Each end of a sliding block needs a seal that keeps paper dust out of its ball rows. It travels inside a steel rail, greased, at 425 mm/s.

Measure y and z from the screw's axis, and h outward from the end cap's face. The rail's walls stand at y ±30.5, up to z 14, and its floor at z −18, with 1 mm corners. Four raceways, 6.2 mm arcs centred at y ±29.4, z 0.9 and −10.9, each have a slot 1.6 mm wide out to y ±34.

A 0.8 mm steel plate lies at h 1, reaching y ±28.1 and z −15.6 to 16.5. Bosses on the cap meet it: 5.8 mm at y ±23.5, z −5, and 8.4 mm at y ±22, z 10. The 15 mm screw passes through.

Another block's seal may come close, so stay below h 3.4. We need 6,000 a year.

NBR stands grease. I mould it on to the steel plate, which holds its shape and spares it any clamping.

A 1 mm sheet fills the gap between cap and plate. From its edge a lip slants outward, away from the block, to h 3.2. It follows the floor, the walls and the raceways. Unbent, its edge would stand up to 0.3 mm inside the steel, and 0.4 mm in the floor's corners, so it presses lightly all the way round. It is 1.1 mm thick measured across the rail, thin enough to bend rather than drag.

The raceway slots are too narrow for the slanted lip. Four small tabs, 1.4 mm wide, fill them with 0.1 mm to spare.

The holes for the bosses are 0.4 mm larger than the bosses, so the plate seats on plastic and the rubber isn't squeezed. The bore of 15.2 mm is 0.1 mm clear of the screw when centred. The boss holes let the seal shift 0.2 mm, enough to rub, so a jig must centre it while the plate is fastened.

The part in CadQuery (millimetres):

```python
"""End seal. Its x, y and z here are the brief's y, z and h. Vulcanised to the seal plate. Its thin lip leans away from the block, and wipes the floor, walls and raceways of the rail with about 0.015 N a mm."""

from math import copysign, cos, radians
import cadquery as cq

RAIL_H = 42.5
FLOOR_T, CHANNEL_W, FLOOR_R = 10, 61, 1
AXIS_Z = 28  # screw axis above the base
BALL_D, RACE_D, ROW_Y, ROW_Z = 6, 6.2, 29.5, (1, -11)
CONTACT, PRELOAD = radians(45), 0.002  # nominal contact angle of all balls; squeeze at each contact of a guide ball, set by the grade of ball
RACE_SHIFT = ((RACE_D - BALL_D) / 2 + PRELOAD) * cos(CONTACT)  # each groove lies off its row, across and in height
TURN_R = 6
TURN_Y = ROW_Y - TURN_R
ROW_MID = sum(ROW_Z) / 2
CHASE_W, CHASE_Y = 1.6, 34  # the slot in the bottom of each of the rail's raceways
CAP_TOP = 16.5
CAP_SHOULDER = 14
PORT_Y = -22
PORT_Z = 10
SEAL_T = 1
SEAL_BORE = 15.2
PLATE_GAP = 2.4
PLATE_R = 0.8
SKIRT_H, SKIRT_T, SKIRT_GAP, TAB_T, TAB_L, TAB_PLAY = 3.2, 1.1, 1.6, 0.9, 1.9, 0.1  # the end seal's slanted lip, and its tabs in the raceways' slots
SKIRT_BITE = 0.3
SCREW_SEAT_D = 5.8
PORT_SEAT_D = 8.4
SEAT_PLAY = 0.4
SIDES = (1, -1)


def race_centres(sign):
    """Centres of the four grooves: sign 1 in a block, -1 in the rail."""
    return [(s * (ROW_Y + sign * RACE_SHIFT), z + sign * RACE_SHIFT * (1 if z > ROW_MID else -1)) for s in SIDES for z in ROW_Z]


CAP_SCREWS = [(s * TURN_Y, ROW_MID) for s in SIDES]
PORTS = [(s * PORT_Y, PORT_Z) for s in SIDES]
FLOOR_Z = FLOOR_T - AXIS_Z


def seal_plate():
    return (
        cq.Workplane("XY")
        .box(CHANNEL_W - 2 * PLATE_GAP, CAP_TOP - FLOOR_Z - PLATE_GAP, SEAL_T, centered=(True, False, False))
        .edges("|Z")
        .fillet(PLATE_R)
        .translate((0, FLOOR_Z + PLATE_GAP, 0))
    )


def skirt(start, inset):
    """The rail's inside as a funnel from that height to the lip's edge, inset behind the lip's outer face."""
    sections = []
    for height in (start, SKIRT_H):
        gap = SKIRT_GAP + inset - (SKIRT_GAP + SKIRT_BITE) * height / SKIRT_H
        section = (
            cq.Sketch()
            .push([(0, FLOOR_Z + gap + RAIL_H / 2)])
            .rect(CHANNEL_W - 2 * gap, RAIL_H)
            .reset()
            .vertices()
            .fillet(FLOOR_R)
            .reset()
            .push([(y - copysign(gap / 4, y), z) for y, z in race_centres(-1)])
            .circle(RACE_D / 2 - 3 * gap / 4)
            .reset()
            .clean()
        )
        sections.append(section.moved(cq.Location((0, 0, height))))
    return cq.Workplane("XY").placeSketch(*sections).loft(ruled=True)


outside, inside, plate = skirt(0, 0), skirt(SEAL_T, SKIRT_T), seal_plate()
above_shoulder = (
    cq.Workplane("XY")
    .box(2 * CHANNEL_W, RAIL_H, SKIRT_H, centered=(True, False, False))
    .translate((0, CAP_SHOULDER, 0))
)
tabs = (
    cq.Workplane("XY", origin=(0, 0, SKIRT_H - TAB_T))
    .pushPoints([(s * (CHASE_Y - TAB_PLAY - TAB_L / 2), z) for s in SIDES for z in ROW_Z])
    .rect(TAB_L, CHASE_W - 2 * TAB_PLAY)
    .extrude(TAB_T)
)

seal = outside.cut(inside).cut(above_shoulder).union(plate).union(tabs)
seal = seal.pushPoints([(0, 0)]).circle(SEAL_BORE / 2).cutBlind(SEAL_T)
for places, d in ((CAP_SCREWS, SCREW_SEAT_D), (PORTS, PORT_SEAT_D)):
    seal = seal.pushPoints(places).circle((d + SEAT_PLAY) / 2).cutBlind(SEAL_T)

result = seal
```
